A robot must feel what its tool touches. Design the elastic body, to be fitted with strain gauges, that carries the tool plate inside the end of the arm.

From the axis and the tool plate's contact face, z = 0:
- Tool plate: face 28 mm across, pilot 9.96 mm; six M4 threads at 9.5 mm radius from 30°; three 4 mm pins at 10.5 mm radius from 60°.
- Arm: bore 82 mm; ledge at z = 8, from 35 mm radius outward; six M3 threads at 37.8 mm radius from 30°, and a hole for one 3 mm pin at 0° on that radius.
- A circuit board stands on three M3 posts at 30.5 mm radius from 60°.

Loads: 123 N in any direction and 21 Nm tilting when held; in an emergency stop up to 50 Nm tilting or 77 Nm about the axis. Tilt and twist must strain different places. The body must return to zero after every load. 4,000 a year, indoors.

The body needs a stiff hub for the tool, a stiff ring for the arm and something springy between. Three spokes do this with the fewest gauged places. Twist bends them sideways and strains their flanks; tilt strains their top faces.

The spokes are 6 mm wide, 8 mm deep and 13 mm long, between 14 and 27 mm radius. Twist puts 77 / 3 / 0.0205 = 1,250 N on each, and 1,250 × 6.5 / 48 = 169 MPa at the root. In tilt the worst spoke takes about two thirds of 50 Nm: 1,630 N, or 165 MPa. Both are far below the yield of 7075-T6, so the spokes spring back.

The hub's screws alone do not keep the zero. Six M4 screws at about 4,000 N each, with a friction of 0.15, hold 6 × 4,000 × 0.15 × 0.0095 = 34 Nm about the axis, not 77. In 4.02 mm holes the pins would have 0.02 mm of play; in such a stop the hub would slip on the tool plate until they bear, and the zero could shift. So these three holes are 3.98 mm: the pins are pressed in and take the twist without play. Even with no friction each pin bears 77 / 3 / 0.0105 = 2,440 N, or 122 MPa over the 5 mm that it reaches into the hub, far below the yield.

Three pressed pins need holes that match. They are reamed within 0.01 mm of their places, and the tool plate's designer is asked for the same. The hub is supported from behind while the plate is pressed on, so that the spokes and their gauges carry none of the force.

The thickness of 8 mm fills the space between tool plate and ledge. Disc, bore and faces are turned; the three windows are then milled through, with corners of 2.2 mm radius to soften the spoke roots. Spokes and pins alternate, so the hub's holes stay away from the strained metal. The 3 mm pin is pressed into the ring.

The model, in FreeCAD:

```python
"""Sensor flexure. The force sensor's spring body."""

import FreeCAD as App
import Part
from FreeCAD import Vector
from math import cos, radians, sin

PRESS = 0.01  # on the radius
SLIP = 0.02  # on the radius, off the shaft
LEAD = 0.5  # lead-in chamfer
CLEAR = {2.5: 2.9, 3: 3.4, 4: 4.5, 5: 5.5, 6: 6.6, 8: 9, 12: 13.5}

PIN = 4
RING_PIN = 3
TOOL_BORE_R = 41
HUB_PILOT_R = 5
HUB_PIN_R = 10.5
FLEXURE = 8
FLEXURE_HUB_R = 14
FLEXURE_RING_R = 27
SPOKE = 6
WINDOW_CORNER = 2.2
HUB_SCREW_R = 9.5
RING_SCREW_R = 37.8
TOOL_POST_R = 30.5
SPOKE_R = 20.5


def flexure_windows():
    """The three windows between hub, ring and spokes."""
    windows = Part.makeCylinder(FLEXURE_RING_R, FLEXURE).cut(Part.makeCylinder(FLEXURE_HUB_R, FLEXURE))
    spoke = Part.makeBox(FLEXURE_RING_R, SPOKE, FLEXURE, Vector(SPOKE_R - FLEXURE_RING_R / 2, -SPOKE / 2, 0))
    for i in range(3):
        windows = windows.cut(spoke.rotated(Vector(0, 0, 0), Vector(0, 0, 1), i * 120))
    return [w.makeFillet(WINDOW_CORNER, [e for e in w.Edges if e.BoundBox.ZLength > FLEXURE / 2])
            for w in windows.Solids]


def flexure_profile():
    outer = TOOL_BORE_R - SLIP
    return [(HUB_PILOT_R, LEAD), (HUB_PILOT_R + LEAD, 0),
            (outer - 0.3, 0), (outer, 0.3),
            (outer, FLEXURE - LEAD), (outer - LEAD, FLEXURE),
            (HUB_PILOT_R + 0.3, FLEXURE), (HUB_PILOT_R, FLEXURE - 0.3)]


points = [Vector(-r, 0, z) for r, z in flexure_profile()]
flexure = Part.Face(Part.makePolygon(points + points[:1])).revolve(Vector(0, 0, 0), Vector(0, 0, 1), 360)
flexure = flexure.cut(flexure_windows())

holes = []
for r, count, start, d in ((HUB_SCREW_R, 6, 30, CLEAR[4]), (RING_SCREW_R, 6, 30, CLEAR[3]), (TOOL_POST_R, 3, 60, 3),
                           (HUB_PIN_R, 3, 60, PIN - 2 * PRESS), (RING_SCREW_R, 1, 0, RING_PIN - 2 * PRESS)):
    for i in range(count):
        a = radians(start + i * 360 / count)
        holes.append(Part.makeCylinder(d / 2, FLEXURE + 2, Vector(r * cos(a), r * sin(a), -1)))
flexure = flexure.cut(holes)

result = flexure
Part.show(result)
```
